Drives one half of the scrubbing brush under a pool robot. 40,000 a year.

Distances are along the brush axis from the robot's centre line.
- The driving gear is acetal: 42 teeth, module 1.5, 20°, profile shift -0.2, face from 148 to 156 mm, centre distance 42 mm. The brush must turn three times as fast as it.
- The brush core ends at 138.5 mm. It is a tube with a hexagonal bore, 11.4 mm across flats, and must be driven without play.
- A ring bearing of 22.25 mm bore lies from 138.8 to 147.3 mm and carries this end of the brush.
- A 6 mm rod runs through the core's middle and ends at about 145 mm.
- A shield leaves 12.8 mm of radius round the teeth, and its end wall begins at 155.2 mm.
- Torque is 0.5 N m in work and 2.1 N m if the brush jams. Speed is 106 rpm, in water and grit.

Three times the speed from 42 teeth means 14. That few would be undercut, so the profile is shifted by +0.2, which matches the gear's -0.2 and keeps the 42 mm centre distance.

A jam decides the material. 2.1 N m at 10.5 mm radius is 200 N on a tooth. Over the 6.8 mm that mesh, the root sees about 65 MPa. Acetal would be at its yield; PA6-GF30 has margin even when wet. But that sum leaves out the corners at the tooth roots: if they were sharp, a jam would start a crack there. So they have a 0.4 mm fillet. The gear's tips stop 0.37 mm short of the root, where the fillet has all but run out into the flank, so they clear it.

Teeth, journal and drive are one moulding. The 22 mm journal runs in the ring bearing. A hexagonal spigot reaches 14.5 mm into the core. Its draft takes it from 11.18 mm across flats at the tip to 11.48 at the core's end, so it wedges in the 11.4 mm bore and leaves no play. A 6.6 mm bore lets the rod in.

Journal and toothed end are cored out to keep the walls even. The mould parts between teeth and journal.

The part in CadQuery (millimetres):

```python
"""Brush pinion."""

import math
import cadquery as cq

DRAFT = 0.6  # degrees, on every moulded wall but the teeth
WALL = 2.5
BRUSH_MODULE = 1.5
PINION_TEETH = 14
PINION_W = 7.3
GEAR_SHIFT = 0.2
PINION_WEB = 147.5
BRUSH_X = (3, 138.5)
BRUSH_HEX = 11.4
BRUSH_JOURNAL = 22


def polar(r, degrees):
    return r * math.cos(math.radians(degrees)), r * math.sin(math.radians(degrees))


def peg(d, h0, h1):
    """A round of diameter d at height h0, narrowing by the draft toward h1."""
    length = abs(h1 - h0)
    end = d / 2 - length * math.tan(math.radians(DRAFT))
    return cq.Workplane(obj=cq.Solid.makeCone(d / 2, end, length, cq.Vector(0, 0, h0), cq.Vector(0, 0, h1 - h0)))


def polygon(across_flats, sides):
    return [polar(across_flats / 2 / math.cos(math.pi / sides), (k + 0.5) * 360 / sides) for k in range(sides)]


def spur(teeth, shift, z, width):
    """An involute gear of the brush drive, 20 degrees, with 0.25 of backlash and its first tooth on x."""
    m, pressure = BRUSH_MODULE, math.radians(20)
    base, root, tip = m * teeth / 2 * math.cos(pressure), m * (teeth / 2 - 1.25 + shift), m * (teeth / 2 + 1 + shift)

    def involute(a):
        return math.tan(a) - a

    def half(r):
        thickness = (math.pi / 2 + 2 * shift * math.tan(pressure) - 0.125 / m) / teeth
        return math.degrees(thickness + involute(pressure) - involute(math.acos(min(base / r, 1))))

    flank_r = [root, max(base, root + 0.3) * 0.55 + tip * 0.45 - 0.4, tip]
    profile = cq.Workplane("XY", origin=(0, 0, z)).moveTo(*polar(root, -half(root)))
    for k in range(teeth):
        rise, fall = ([polar(r, 360 * k / teeth + s * half(r)) for r in flank_r] for s in (-1, 1))
        profile = (
            profile.threePointArc(rise[1], rise[2])
            .lineTo(*fall[2])
            .threePointArc(fall[1], fall[0])
        )
        if k < teeth - 1:
            profile = profile.lineTo(*polar(root, 360 * (k + 1) / teeth - half(root)))
    return profile.close().extrude(width)


web = PINION_WEB
pinion = (
    spur(PINION_TEETH, GEAR_SHIFT, web, PINION_W)
    .edges("|Z")
    .filter(lambda e: math.hypot(e.Center().x, e.Center().y) < BRUSH_MODULE * PINION_TEETH / 2)
    .fillet(0.4)  # in sharp corners a jam would start a crack
)
pinion = pinion.cut(peg(12.5, web + PINION_W, web))

journal = peg(BRUSH_JOURNAL, web, BRUSH_X[1]).faces("<Z").edges().chamfer(0.4)
pinion = pinion.union(journal)  # its journal
pinion = pinion.cut(peg(BRUSH_JOURNAL - 4.4, BRUSH_X[1], web - WALL))

hex_length = web - WALL - 124
hex_flats = BRUSH_HEX + 0.22
hexagon = (
    cq.Workplane("XY", origin=(0, 0, web - WALL))
    .polyline(polygon(hex_flats, 6))
    .close()
    .workplane(offset=-hex_length)
    .polyline(polygon(hex_flats - 2 * hex_length * math.tan(math.radians(DRAFT)), 6))
    .close()
    .loft(ruled=True)
)
pinion = pinion.union(hexagon)  # its taper wedges in the core
pinion = pinion.cut(peg(6.6, 124, web - WALL))

result = pinion
```
